Design the bottom member of a tall glazed screen between a robot cell and a storage grid. Bins slide out beneath it.

Heights are from the floor, sideways sizes from the cell's middle. Four uprights stand on the member at 352.5 and 1,057.5 mm to each side, starting at 1,122.5 mm. They are 45 mm square with 10 mm T-slots, and each has an M8 thread in its foot. Between them, 5 mm panes in rubber channel need a 10 mm groove along the member's top. At each end the member lies against the face of a cell post, centred 1,127.5 mm out, which takes an M8 slot nut at 1,100 mm height. Under the head of each M8 screw, a bought steel plate of 18 x 20 x 3 mm lies in the member's slot and spreads the clamping force along the lips.

The bins' rims pass at 1,020 mm; keep 40 mm clear above them. Uprights, panes and top bar weigh about 50 kg. The uprights are also tied to the roof, but assume that the member carries everything. One per cell, 150 cells a year.

The top needs a 10 mm groove and the feet need clamping, so a 45 mm slotted profile in 6063-T6 does both. It is sawn to 2,300 mm, which covers both posts, then drilled and anodised.

Six 14.5 mm holes, each 37 mm deep, let the M8 screws in from the face opposite each joint. Four enter from below for the uprights, and two from the grid side for the posts. The ends stay plain, since nothing butts on them.

Each inner upright brings about 149 N, 775 mm from its post. That bends the bar with 115 N m, or 17 MPa, and it would sag about 6 mm if the roof took nothing. The underside is at 1,077.5 mm, so more than 50 mm still remains above the rims. A deeper bar would sag less but eat into that gap.

The part in CadQuery (millimetres):

```python
"""Sill, drawn on end: z runs along it, and the cell's middle is at z = 1150. Its top faces -x and the cell's posts lie on its -y side; its axis, x = y = 0, is 1100 above the floor."""

import cadquery as cq

GRID = 705
WIDTH = 2300
BAR, SLOT, LIP, CORE_BORE, ACCESS = 45, 10.2, 4.5, 6.8, 14.5  # profile 45, slot 10
HALF = BAR / 2
POST_X = WIDTH / 2 - HALF
MULLIONS = [(k - 1.5) * GRID for k in range(4)]


def profile_outline():
    """Profile 45 with four 10 mm slots: the outside, against the clock."""
    side = [(HALF - 1.5, -HALF), (HALF, 1.5 - HALF), (HALF, -SLOT / 2), (HALF - LIP, -SLOT / 2), (HALF - LIP, -10.3), (12, -10.3), (8.3, -6.5),
            (8.3, 6.5), (12, 10.3), (HALF - LIP, 10.3), (HALF - LIP, SLOT / 2), (HALF, SLOT / 2)]
    return [p for turn in (lambda x, y: (x, y), lambda x, y: (-y, x), lambda x, y: (-x, -y), lambda x, y: (y, -x)) for p in (turn(*q) for q in side)]


PROFILE_VOID, PROFILE_VOID_AT = 8, 32.8


def make_sill():
    sill = (
        cq.Workplane("XY")
        .polyline(profile_outline()).close()
        .moveTo(0, 0).circle(CORE_BORE / 2)
        .rarray(PROFILE_VOID_AT, PROFILE_VOID_AT, 2, 2).rect(PROFILE_VOID, PROFILE_VOID)
        .extrude(WIDTH)
    )
    # access holes for the screws into the mullions, then into the posts; they end in the open slot opposite
    mullion_access = (
        cq.Workplane("YZ", origin=(HALF, 0, WIDTH / 2))
        .pushPoints([(0, x) for x in MULLIONS])
        .circle(ACCESS / 2)
        .extrude(-37)
    )
    post_access = (
        cq.Workplane("XZ", origin=(0, HALF, WIDTH / 2))
        .pushPoints([(0, x) for x in (-POST_X, POST_X)])
        .circle(ACCESS / 2)
        .extrude(37)
    )
    return sill.cut(mullion_access).cut(post_access)


result = make_sill()
```
